- Seals the plastic cap on a robot joint's housing against dust and splashed water.
- The housing is a barrel with a bore of Ø111.4 and an outside of Ø117.6 at its rim. The rim is cut off flat, at 15° to square.
- The cap has the same slanted face, and a lip that enters the bore with about 0.2 mm of play a side.
- Three M3 screws hold the cap. When they are tight the two faces stand 1 mm apart.
- The seal has to even out a moulded face against a cast one, and keep some load on the screws.
- The cap comes off for service and goes back on.
- 4,500 a year.

With only three screws and a moulded cap, the seal must close under little force. A solid rubber ring would bow the cap between the screws, so I use closed-cell foam. It gives easily and doesn't soak up water.

The sheet is 1.5 mm thick. Squeezed to the 1 mm gap it loses a third of its height, which takes up unevenness and keeps the screws loaded.

A round barrel cut at 15° has an elliptical rim. The gasket is therefore a flat ellipse, 121.7 × 117.6 mm outside and 115.3 × 111.4 mm inside, about 3 mm wide all round. It covers the whole rim and lets the cap's lip pass.

Die cutting from sheet needs only a simple steel-rule tool. The ring is the same both ways up, so it can't go on upside down.

The model, in CadQuery:

```python
"""Large cap gasket."""

from math import cos, radians
import cadquery as cq

r = 58  # barrel
SLANT = 15
BEAD = 0.8
REAR_WALL = 2.3
GASKET_SHEET = 1.5

rear_r = r - REAR_WALL

result = (
    cq.Workplane("XY")
    .ellipse((r + BEAD) / cos(radians(SLANT)), r + BEAD)
    .ellipse(rear_r / cos(radians(SLANT)), rear_r)
    .extrude(GASKET_SHEET)
)
```
